This closes the top of a drone's 6.4 kg lithium battery and takes the carrying handle, whose screws are at y = ±79 and whose grip clears the lid's top by 30 mm. From the battery's middle, with z from the case's rim, the rim is 89 × 294 mm, from x = −45 to 44, with a 2.5 mm wall that also follows a guide ridge on each end, 20 mm wide at its root and 16 mm at y = ±153. The ridges run in channels reaching y = ±154. A plug bar 60 mm wide leaves the cells toward −x between z = 2.2 and 8.7, and its blades point down at x = −68; a 14 mm button rises to z = 23.2 at y = 112, and a self-adhesive film 25 mm across goes over it. A latch on the aircraft hooks in to x = −86 at z = 23.5. Lifting with a jerk of 3 g pulls 190 N, gloved fingers must get under the handle, the cells must stay dry under a hose and the part must not feed a fire. We need 10,000 a year.

Fire and impact point to PC-ABS V0, moulded with 2.5 mm walls. The same family as a moulded case can be welded on all round except at the plug, which closes the battery without screws.

The top lies at z = 23.2, flush with the button and 0.3 mm under the latch's hook. A nose runs out to x = −88 to cover the plug and give the latch an edge. Ears at the ends reach y = ±162 and cover the guide channels from above.

Nose and ears overhang the case, so a 1.4 mm inner wall carries the rim's line on beneath them. A notch in it lets the plug bar out, with 2 mm all round for foam tape. The button has 0.3 mm of play all round in its hole, which the film seals from above.

Under the handle I sink a pocket 12 mm deep, which gives the fingers 42 mm; its floor comes down onto the top of the plug bar. Two bosses take 4.2 mm screws, at 95 N each. Twelve upright ribs, six on each long side, drop 3 mm into the case and locate the lid across its width for welding; the welding fixture must set it lengthwise. They are 1.5 mm thick at the root, 60% of the wall, and taper toward the case. Broad tongues on solid pads would thicken the 2.5 mm side wall to 5.4 mm, where it could sink and warp the edge to be welded.

The part in FreeCAD (millimetres):

```python
"""Battery lid. x and y count from the battery's middle; z is the aircraft's, with the case's rim at 539.8."""

import math
import FreeCAD as App
import Part
from FreeCAD import Vector


def rect(x0, x1, y0, y1, r=0):
    """An outline is a list of corners (x, y, radius)."""
    return [(x0, y0, r), (x1, y0, r), (x1, y1, r), (x0, y1, r)]


def mirrored(half):
    """The whole outline from its half with y > 0."""
    return [*half, *[(x, -y, r) for x, y, r in reversed(half)]]


Z = Vector(0, 0, 1)
DOWN = Vector(0, 0, -1)
DRAFT = 1  # moulded walls
PILOT = {2.9: 2.3, 4.2: 3.3}  # for thread-forming screws
FOAM_FITTED = 2
TAIL_TOP = 539
BATTERY_PLAN = mirrored([(44, 147, 6), (10, 147, 1), (8, 153, 1), (-8, 153, 1), (-10, 147, 1), (-45, 147, 6)])
BATTERY_RIM = TAIL_TOP + 0.8
BATTERY_TOP = 563
BATTERY_WALL = 2.5
BATTERY_BUTTON = 112
BATTERY_POCKET = 12
BULKHEAD = 1.4
PLUG_HALF = 30
PLUG_TOP = BATTERY_TOP - BATTERY_POCKET - BATTERY_WALL
PLUG_SEAL_X, PLUG_SEAL_W = -46, 6
HANDLE_SCREWS = (-79, 79)
BATTERY_LID_PLAN = mirrored([(44, 147, 6), (22, 147, 2), (18, 162, 3), (-18, 162, 3), (-22, 147, 2), (-45, 147, 6), (-45, 58, 3), (-88, 48, 6)])


def corners(points):
    """Each corner (x, y, radius) of an outline with the directions in and out."""
    spots = [Vector(x, y, 0) for x, y, r in points]
    for k, p in enumerate(spots):
        yield p, (p - spots[k - 1]).normalize(), (spots[(k + 1) % len(spots)] - p).normalize(), points[k][2]


def inset(points, by):
    """The outline moved inward, with its corner radii following."""
    way = math.copysign(1, sum(a[0] * b[1] - a[1] * b[0] for a, b in zip(points, [*points[1:], points[0]])))
    moved = []
    for p, a, b, r in corners(points):
        q = p + Z.cross(a + b) * (way * by / (1 + a.dot(b)))
        moved.append((q.x, q.y, r and max(r - by * math.copysign(1, way * a.cross(b).z), 0.4)))
    return moved


def outline(points):
    """A closed wire through corners (x, y, radius)."""
    turns, edges = [], []
    for p, a, b, r in corners(points):
        half = math.acos(max(-1, min(1, a.dot(b)))) / 2
        run = r * math.tan(half)
        mid = p + (b - a).normalize() * (r / math.cos(half) - r) if r else None
        turns.append((p - a * run, mid, p + b * run))
    for (start, mid, end), following in zip(turns, [*turns[1:], turns[0]]):
        if mid is not None:
            edges.append(Part.Arc(start, mid, end).toShape())
        edges.append(Part.LineSegment(end, following[0]).toShape())
    return Part.Wire(edges)


def lofted(levels):
    """A ruled loft through outlines at heights: (height, corners)."""
    return Part.makeLoft([outline(points).translated(Vector(0, 0, z)) for z, points in levels], True, True)


def lean(length, angle):
    return abs(length) * math.tan(math.radians(angle))


def drafted(points, z0, z1, angle=DRAFT):
    """An extrusion that has the outline at z0 and narrows toward z1."""
    return lofted([(z0, points), (z1, inset(points, lean(z1 - z0, angle)))])


def peg(at, along, d, length, angle=0):
    """A round feature, d across at its root, that narrows by its draft."""
    if angle:
        return Part.makeCone(d / 2, d / 2 - lean(length, angle), length, Vector(*at), along)
    return Part.makeCylinder(d / 2, length, Vector(*at), along)


def both_sides(spots):
    return [(x, side * y) for x, y in spots for side in (1, -1)]


def battery_lid_body(wall):
    pocket = drafted(inset(rect(-30, 30, -50, 50, 6), -wall), BATTERY_TOP + 1, BATTERY_TOP - BATTERY_POCKET - wall, 4)
    return drafted(inset(BATTERY_LID_PLAN, wall), BATTERY_RIM - 0.02 * wall, BATTERY_TOP - wall).cut(pocket)


def battery_bulkhead():
    """It carries the weld on along the case's rim under the lid's nose and ears; its notch squeezes the plug's seal"""
    outer, inner = [drafted(inset(BATTERY_PLAN, (BATTERY_WALL + side * BULKHEAD) / 2), BATTERY_RIM - 1, BATTERY_TOP, side * DRAFT / 2) for side in (-1, 1)]
    half = PLUG_HALF + FOAM_FITTED
    notch = drafted(rect(PLUG_SEAL_X, PLUG_SEAL_X + PLUG_SEAL_W, -half, half), BATTERY_RIM - 1, PLUG_TOP + FOAM_FITTED)
    return outer.cut(inner).cut(notch)


lid = battery_lid_body(0)
for hollow in battery_lid_body(BATTERY_WALL).cut(battery_bulkhead()).Solids:
    lid = lid.cut(hollow)
lid = lid.cut(peg((0, BATTERY_BUTTON, BATTERY_TOP), DOWN, 14.6, BATTERY_WALL))

for x, y in both_sides([(x, y) for x in (-41.4, 40.4) for y in (99, 110, 121)]):  # ribs that locate it in the case, thin enough not to sink the wall
    lid = lid.fuse(drafted(rect(x - 2, x + 2, y - 0.75, y + 0.75), BATTERY_TOP - 1.5, BATTERY_RIM, 0.5))
    lid = lid.fuse(drafted(rect(x - 1, x + 1, y - 0.5, y + 0.5), BATTERY_RIM, BATTERY_RIM - 3, 2))
for x, y in both_sides([(-33.5, 131), (32.5, 131)]):  # corner bumpers
    lid = lid.fuse(drafted(rect(x - 10, x + 10, y - 14.5, y + 14.5, 5), BATTERY_TOP, BATTERY_TOP + 1.2, 30))
for y in HANDLE_SCREWS:
    lid = lid.fuse(peg((0, y, BATTERY_TOP - 1), DOWN, 9, 12, DRAFT))
    lid = lid.cut(peg((0, y, BATTERY_TOP), DOWN, PILOT[4.2], 11))

result = lid.removeSplitter()
Part.show(result)
```
